The driven axle of a 206 kg greenhouse cart turns in two bearings of 25 mm bore, centred 121 mm either side of the middle. Each end carries, from 152 mm outward, a rail roller to 233, a guide cone to 256 and a floor wheel to 306 mm, all with 25 mm bores and 8 mm keyways; a washer and an M10 bolt hold them. A chain sprocket with the same bore and keyway sits from 71 to 96 mm left of the middle. On uneven ground one wheel may carry 1,010 N at 281 mm, and braking puts 19 N m through the axle. It works wet, and 60 are needed a year.

Bending decides, not torque. The worst wheel load acts 160 mm outside the bearing: 1,010 × 160 = 162 N m, or 105 MPa in a solid Ø25 bar. A Ø20 axle would see 206 MPa, and 304 yields at about 205. Braking adds only 6 MPa of shear.

Bright 304 bar already has the diameter, so only the ends are faced, chamfered and tapped M10. The length of 622 mm puts each end 5 mm beyond its wheel. The washer seats on steel, to leave the plastic hubs room to swell. Soaked nylon grows by about 2.5 %, or 3.9 mm over the 154 mm from roller to wheel, and 20 °C of warmth adds 0.2 mm; with only 1 mm of room the hubs would press on the washer and load the bearing endways. The remaining 0.9 mm is for the hubs' tolerances. A dry wheel can slide 5 mm outward, which adds about 3 % to the bending stresses given here. The undriven axle carries the same hubs, so its designer is asked for the same 622 mm.

One 110 mm keyseat at each end, from 185 to 295 mm, drives roller, cone and wheel together. It starts 64 mm outside the bearing's middle, where the bending has fallen by 40 %. A 25 mm seat serves the sprocket; the bar is weakest there, at about 116 MPa.

All three seats are 8 mm wide and 4 mm deep, and lie in one line so that they are milled in one setting.

CAD program (CadQuery, mm):

```python
"""Drive axle."""

import cadquery as cq

SIDES = (-1, 1)
TYRE_W = 50
AXLE_D = 25
TRACK = 425  # greenhouse pipe rail of 51 mm heating pipe; another track takes axles and rollers of another length
CONE_X = TRACK / 2 + 20.5
CONE_W = 23
WHEEL_X = CONE_X + CONE_W
END_PLAY = 5  # the end washer seats on the axle and leaves the nylon room to swell when wet
AXLE_L = 2 * (WHEEL_X + TYRE_W + END_PLAY)
KEY = (8, 7)
KEY_DEPTH = 4
WHEEL_KEY_L, WHEEL_KEY_X, SHORT_KEY_L = 110, WHEEL_X - 16, 25
END_THREAD = 26
TOOTH_W = 7.2
TRAVEL_CHAIN_X = -92
SPROCKET_L = 25


def keyseat(middle, length, width, floor):
    """A round-ended keyseat along z, open toward +y."""
    plane = cq.Plane(origin=(0, floor, middle), xDir=(0, 0, 1), normal=(0, 1, 0))
    return cq.Workplane(plane).slot2D(length, width).extrude(10)


WHEEL_SEATS = [(side * WHEEL_KEY_X, WHEEL_KEY_L) for side in SIDES]
SPROCKET_KEY_X = TRAVEL_CHAIN_X - TOOTH_W / 2 + SPROCKET_L / 2
DRIVE_SEATS = [*WHEEL_SEATS, (SPROCKET_KEY_X, SHORT_KEY_L)]

axle = (
    cq.Workplane("XY")
    .circle(AXLE_D / 2)
    .extrude(AXLE_L / 2, both=True)
    .faces("|Z")
    .edges()
    .chamfer(1)
)
for end in ("<Z", ">Z"):
    axle = axle.faces(end).workplane(origin=(0, 0, 0)).hole(10, END_THREAD)
for middle, length in DRIVE_SEATS:
    axle = axle.cut(keyseat(middle, length, KEY[0], AXLE_D / 2 - KEY_DEPTH))

result = axle
```
